Design the piece that clamps a three-petal reed in an engine's inlet valve and limits how far the petals bend.

The reed is spring steel 0.25 mm thick. Its root edge is the datum. The root strip is 56.5 mm wide, with one corner clipped by 4 mm to show which side is up: the right-hand one, seen from your part's side with the petals pointing away. Your part mustn't hide that. Three M3 screws at 20 mm pitch stand 4.2 mm from the datum, with washers 5.6 mm across. The petals are 18 mm wide and end at 47 mm. They need 38.2 mm of free length to keep pace with the engine, and their bending stress along your part must stay below 590 MPa.

Suction puts up to 29 N on the piece, up to 100 times a second. A second one sits beside it, 60 mm from middle to middle. Expect petrol, oil and damp sea air at 100 °C. Quantity: 240,000 a year.

The free length fixes the clamping strip: it ends 8.8 mm from the root edge. A step there lifts the rest by 0.4 mm, so that the petal bends from the strip's edge and not further out.

Three fingers, 16.5 mm wide, run flat for 3 mm and then curve away through 23 degrees. The underside's radius of 41.5 mm holds a petal lying on it to 190,000 × 0.25 / 83 = 570 MPa. The fingers end 31 mm from the root edge, 4.3 mm above the shut petal.

At this volume it is a progressive-die part in DC01 steel, 1.5 mm thick, zinc-plated and passivated against the sea air. With 29 N shared by the finger ends, each bends with 6 × 9.7 × 22.2 / (16.5 × 1.5²) = 35 MPa. The slots are 3.5 mm wide, over twice the thickness, which suits the punches. The root corner is clipped to match the reed's, so a wrongly laid reed shows.

The model, in OpenSCAD:

```openscad
// Stop.

$fn = 96;

FACE = 51;
SLOPE = 20;
HEIGHT = FACE * cos(SLOPE);
PITCH = 20;
PETALS = 3;  // petals of one reed
HOLE_Y = 4.2;
HOLE_D = 3.2;  // close clearance for M3 keeps the fingers over their petals
FINGER_W = 16.5;
SLOT_Y = 6.5;
ROOT_R = 2.5;
CLIP = 4;
CLIP_R = 1;
SLOT_W = PITCH - FINGER_W;
PLATE_W = PETALS * PITCH - SLOT_W;
REED_L = 47;
STOP_T = 1.5;
STRIP = 8.8;
TIP_FLAT = 1.6;
FINGER_R = 2;
STEP_ANGLE = 30;
STEP_R = 0.8;  // the crease is a coined joggle, 0.4 high
CURVE_FLAT = 3;
CURVE_ANGLE = 23;
CURVE_R = 40;
STOP_BENDS = [  // flat, then angle and inner radius
    [STRIP, STEP_ANGLE, STEP_R],
    [0, -STEP_ANGLE, STEP_R],
    [CURVE_FLAT, CURVE_ANGLE, CURVE_R],
];
BEND_STEPS = 24;  // facets of one bend
eps = 0.05;

function row(count, pitch) = [for (i = [0 : count - 1]) (i - (count - 1) / 2) * pitch];

PETAL_X = row(PETALS, PITCH);
SLOT_X = row(PETALS - 1, PITCH);

// The outline that reed and stop share: a root strip with a clipped corner, and three fingers.
module comb(length) {
    clip_run = CLIP + CLIP_R * tan(22.5);  // from the square corner to the start of the rounding

    difference() {
        hull() {
            translate([-PLATE_W / 2, SLOT_Y]) square([PLATE_W, length - SLOT_Y]);
            translate([-PLATE_W / 2 + ROOT_R, ROOT_R]) circle(ROOT_R);
            translate([PLATE_W / 2 - clip_run, CLIP_R]) circle(CLIP_R);
            translate([PLATE_W / 2 - CLIP_R, clip_run]) circle(CLIP_R);
        }
        for (x = SLOT_X)
            hull()
                for (y = [SLOT_W / 2, length - SLOT_W / 2])
                    translate([x, SLOT_Y + y]) circle(d = SLOT_W);
        for (x = PETAL_X)
            translate([x, HOLE_Y]) circle(d = HOLE_D);
    }
}

// The stop's line at a lift above its underside, seen from the side: strip, step, curve and straight tip.
function stop_line(lift) = bend_line(lift, [0, lift]);

// The rest of a stop line, from the start of bend i's flat.
function bend_line(lift, start, heading = 0, i = 0) =
    let (along = [cos(heading), sin(heading)])
    i == len(STOP_BENDS) ? [start, start + TIP_FLAT * along] :
    let (
        flat = STOP_BENDS[i][0],
        angle = STOP_BENDS[i][1],
        radius = STOP_BENDS[i][2],
        bend_r = sign(angle) * (radius + (angle > 0 ? STOP_T - lift : lift)),
        centre = start + flat * along + bend_r * [-sin(heading), cos(heading)],
        bend = [
            for (k = [0 : BEND_STEPS])
                let (a = heading + angle * k / BEND_STEPS)
                centre + bend_r * [sin(a), -cos(a)]
        ]
    )
    concat(
        flat > 0 ? [start] : [],
        [for (k = [0 : BEND_STEPS - 1]) bend[k]],
        bend_line(lift, bend[BEND_STEPS], heading + angle, i + 1)
    );

underside = stop_line(0);
top = stop_line(STOP_T);
tip = underside[len(underside) - 1];

module side() {
    polygon(concat(underside, [for (i = [len(top) - 1 : -1 : 0]) top[i]]));
}

// What the rounding takes off the two corners of each fingertip, square to the tip.
module finger_corners() {
    translate([0, tip[0], tip[1]])
        rotate([CURVE_ANGLE, 0, 0])
            translate([0, 0, -eps])
                linear_extrude(STOP_T + 2 * eps)
                    for (x = PETAL_X, flip = [0, 1])
                        translate([x, 0])
                            mirror([flip, 0])
                                translate([FINGER_W / 2 - FINGER_R, -FINGER_R])
                                    difference() {
                                        square(FINGER_R + eps);
                                        circle(FINGER_R);
                                    }
}

module stop() {
    difference() {
        intersection() {
            rotate([90, 0, 90])
                linear_extrude(PLATE_W + 2 * eps, center = true) side();
            translate([0, 0, -eps])
                linear_extrude(HEIGHT + eps) comb(REED_L);
        }
        finger_corners();
    }
}

stop();
```
